This is the hot stopper of a furnace's fold-down door. It closes a mouth 222 wide and 132 high in a flat fibre collar, against 1,200 °C. Dimensions are in mm from the mouth's centre and the collar's front face.
- The door turns about a level axis 42 in front of the collar and 134 below the centre. The plug must swing out without touching.
- A metal tray holds it 40 in front of the collar; the tray takes 260 by 196. Four 4.2 x 25 tapping screws enter from its upper and lower edges, 95 to each side, 13 behind the tray.
- The collar is 30 deep. Nothing may reach past it into the chamber.
- No straight line of sight from the chamber out through the joint.
- Two air passages of 10 mm, 66 to each side, 45 below the centre.
- 1,000 a year.

A flat slab would seal but let the joint see the whole chamber, so a 25 mm nose stands on a 260 × 196 × 40 mm body and enters the mouth. It is 212 × 124 mm at the root, which leaves 5 mm at the sides and 4 mm above and below. The blend at the root takes 2.3 mm of this at the collar's front edge, where 2.7 mm and 1.7 mm remain.

The swing shapes the nose. The mouth's upper edge lies √(42² + 200²) = 204 mm from the axis. A square nose would reach 206 mm and strike it. With 15° of draft the tip stays at 201 mm and clears by more than 3 mm.

The material is ceramic fibre board in the 1,400 °C grade: light, insulating, and soft enough to bed on the collar. A router cuts the nose from one block. Its four corners have a 12 mm radius at the root. Root and tip are blended by 3 mm, as a sharp tip would crumble. The air passages run straight through, and 3 mm holes lead the screws in.

CAD program (CadQuery, mm):

```python
"""Door plug.

The origin is the middle of the face that lies in the tray, 40 mm in front of
the furnace's collar; y points up and z into the chamber.
MID_Z and AIR_Z are heights above the bench, COLLAR_Y and DOOR_SIDE depths
behind the door's front. The solid named collar is the plug's own body.
"""

import cadquery as cq

SKIN = 1
MID_Z = 281
COLLAR_W = 260
COLLAR_H = 196
COLLAR_Y = 57
DOOR_SIDE = 17
PLUG_T = COLLAR_Y - DOOR_SIDE
PLUG_SCREW_X = 95
PLUG_SCREW_IN = 13
PLUG_SCREW_L = 25
NOSE_W, NOSE_H, NOSE_T, NOSE_DRAFT, NOSE_R, NOSE_BLEND = 212, 124, 25, 15, 12, 3
AIR_X, AIR_Z, AIR_D = 66, 236, 10
PLUG_PILOT = 3
BOTH = (-1, 1)

PLUG_SCREWS = [(s * PLUG_SCREW_X, PLUG_SCREW_IN) for s in BOTH]
AIR_HOLES = [(s * AIR_X, AIR_Z - MID_Z) for s in BOTH]

collar = (
    cq.Workplane("XY")
    .rect(COLLAR_W, COLLAR_H)
    .extrude(PLUG_T)
    .edges("|Z")
    .fillet(NOSE_BLEND)
)
nose = (
    cq.Workplane("XY", origin=(0, 0, PLUG_T))
    .placeSketch(cq.Sketch().rect(NOSE_W, NOSE_H).vertices().fillet(NOSE_R))
    .extrude(NOSE_T, taper=NOSE_DRAFT)
)

# root and top edges of the nose
nose_box = cq.selectors.BoxSelector(
    (-NOSE_W / 2 - 1, -NOSE_H / 2 - 1, PLUG_T - 0.1),
    (NOSE_W / 2 + 1, NOSE_H / 2 + 1, PLUG_T + NOSE_T + 0.1),
)
plug = collar.union(nose).edges(nose_box).edges("<Z or >Z").fillet(NOSE_BLEND)

air_holes = (
    cq.Workplane("XY", origin=(0, 0, -1))
    .pushPoints(AIR_HOLES)
    .circle(AIR_D / 2)
    .extrude(PLUG_T + NOSE_T + 2)
)
screw_holes = (
    cq.Workplane("XZ", origin=(0, COLLAR_H / 2 + SKIN, 0))
    .pushPoints(PLUG_SCREWS)
    .circle(PLUG_PILOT / 2)
    .extrude(PLUG_SCREW_L + 2)
)

result = plug.cut(air_holes).cut(screw_holes).cut(screw_holes.mirror("XZ"))
```
